A tool that checks wheels hangs on the front face of a steel upright, 105 mm wide and 15 mm thick, with its top 440 mm above the table. When a wheel is blocked, the tool is pushed up 155 mm in front of that face with up to 390 N, and the upright wants to lean back. This part keeps it straight, to well under 0.1 mm at the top.

Datum: middle of the upright's front face, at table level.
- The upright stands at the front edge of a foot plate 105 mm wide, 120 mm deep and 15 mm thick.
- Four washers, 23 mm across, lie on the foot 22 mm to each side, 45 and 95 mm back. To set the tool, the foot can be shifted under them by 2 mm every way.
- Seen from behind, screws enter the upright's back 163 mm up (21.5 left, 13.5 right) and 419 mm up (36.5 left, 26.5 right). A key must reach them.
- The operator works behind the upright.

Quantity: 40 a year.

The push makes 60 N m. Over its free height the bare 15 mm upright would lean back by about 0.9 mm at the top. A rib behind one edge makes it about 85 times as stiff, as it then bends a little sideways too, and brings that to about 0.01 mm.

The rib is S235 plate, 15 mm thick, 100 mm deep and 425 mm high, from the foot to the top of the upright. It is welded to both.

It stands flush with the upright's right edge, from 37.5 to 52.5 mm off the middle. There it clears the washers by 4 mm, or by 2 mm with the foot shifted all the way, and leaves the upright's back open for the keys. A weld beside a washer would fill that gap, so the rib is welded to the foot only from 60 to 80 mm back and across its rear end, with 3 mm fillets. A rib in the middle would stand 1 mm from a screw head.

The upper rear corner is rounded to 70 mm, as it points at the operator. The outline is laser-cut, with no machining.

The part in CadQuery (millimetres):

```python
"""Front gusset."""

import cadquery as cq

UPRIGHT_W = 105
UPRIGHT_T = 15
GUSSET_W = 100
GUSSET_R = 70
FRONT_UPRIGHT_H = 440


def gusset(height, start, heel):
    toe = -UPRIGHT_T - GUSSET_W
    return (
        cq.Workplane("YZ", origin=(start, 0, 0))
        .moveTo(toe, UPRIGHT_T)
        .lineTo(heel, UPRIGHT_T)
        .lineTo(heel, height)
        .lineTo(toe + GUSSET_R, height)
        .tangentArcPoint((toe, height - GUSSET_R), relative=False)
        .close()
        .extrude(UPRIGHT_T)
    )


result = gusset(FRONT_UPRIGHT_H, UPRIGHT_W / 2 - UPRIGHT_T, -UPRIGHT_T)
```
